At the tip of a welding robot's wrist a tool flange turns in front of a small reducer. A fixed part must close the gap round it, hold the shaft seal and keep the grease in. Datum: the reducer case's front face, mm forward.

- Reducer case: Ø62, with a pilot Ø47.98 standing 2 proud. Six M3 screws on Ø55.5, heads Ø5.5, clamp this part and the case to the wrist.
- Turning output: Ø44, up to 6.
- Tool flange: Ø40, turning at up to 100 rpm, running on to 38. Its front 15 must stay free for tools.
- Seal: 40 × 46 × 4.
- Joint's zero: the tool flange has a Ø3 hole in its side at 25, which at zero is in line with one of the six screws. This part needs a twin at 13, for the two pins of a setting gauge.
- Spatter and dust outside.
- Mass counts, as it hangs at the arm's end.
- 400 a year.

All its seats share one axis, so this is a turned ring, and aluminium because it rides at the end of the arm.

The foot is Ø62 like the case and 6 mm thick, with six holes for the M3 screws. A recess of Ø48 fits over the pilot and centres the ring, so the seal runs true to the flange. The foot goes on with liquid gasket, as grease could otherwise creep out between ring and case and through the screw holes.

Inside, the bore steps down with the turning parts: Ø45 to a depth of 6.5 mm, half a millimetre clear of the output, then Ø40.8 round the flange. The seal's Ø46 seat fills the last 4 mm.

The outside of the neck is squeezed between seal and screws. At Ø49 it leaves 1.5 mm of wall round the seal and 0.5 mm beside the screw heads. It ends at 21 mm, so 17 mm of the tool flange stays free. A small hole in its side marks the joint's zero, and paint covers the outside.

The part in CadQuery (millimetres):

```python
"""J6 nose."""

import cadquery as cq

CLEAR = {3: 3.4, 4: 4.5, 5: 5.5, 6: 6.6, 8: 9, 10: 11, 12: 14}  # clearance holes
JIG_POINT = 0.3  # cone of the drill press's 118 degree drills, in diameters

NOSE_SEAL = (40, 46, 4)
J6_D = 62
J6_OUT_D = 44
J6_PCD = 55.5
J6_PILOT = (48, 2)

FLANGE = 6
NOSE_D, NOSE_END = 49, 21
BORE_D = 40.8
CHAMFER = 0.4

# radii and heights of the steps, outside and inside
flange_r, nose_r = J6_D / 2, NOSE_D / 2
pilot_r, pilot_end = J6_PILOT[0] / 2, J6_PILOT[1] + 0.5
relief_r, relief_end = (J6_OUT_D + 1) / 2, 6.5
bore_r, bore_end = BORE_D / 2, NOSE_END - NOSE_SEAL[2]
seal_r = NOSE_SEAL[1] / 2
c = CHAMFER

profile = [
    # outside, upward
    (flange_r - c, 0),
    (flange_r, c),
    (flange_r, FLANGE - c),
    (flange_r - c, FLANGE),
    (nose_r, FLANGE),
    (nose_r, NOSE_END - c),
    (nose_r - c, NOSE_END),
    # inside, downward
    (seal_r + c, NOSE_END),
    (seal_r, NOSE_END - c),
    (seal_r, bore_end),
    (bore_r + c, bore_end),
    (bore_r, bore_end - c),
    (bore_r, relief_end + c),
    (bore_r + c, relief_end),
    (relief_r, relief_end),
    (relief_r, pilot_end + c),
    (relief_r + c, pilot_end),
    (pilot_r, pilot_end),
    (pilot_r, c),
    (pilot_r + c, 0),
]
nose = cq.Workplane("XZ").polyline(profile).close().revolve(360, (0, 0), (0, 1))

nose_holes = (
    cq.Workplane("XY")
    .workplane(offset=-1)
    .polarArray(J6_PCD / 2, 0, 360, 6)
    .circle(CLEAR[3] / 2)
    .extrude(FLANGE + 2)
)

# Each joint has one on both sides of its seam; at the joint's zero they line up,
# and take the two pins of a setting gauge.
ZERO_D, ZERO_DEPTH, ZERO_Z = 3, 2.5, 13
zero_hole = (
    cq.Workplane("XZ", origin=(nose_r, 0, ZERO_Z))
    .moveTo(1, 0)
    .lineTo(1, ZERO_D / 2)
    .lineTo(-ZERO_DEPTH, ZERO_D / 2)
    .lineTo(-ZERO_DEPTH - JIG_POINT * ZERO_D, 0)
    .close()
    .revolve(360, (0, 0), (1, 0))
)

result = nose.cut(nose_holes).cut(zero_hole)
```
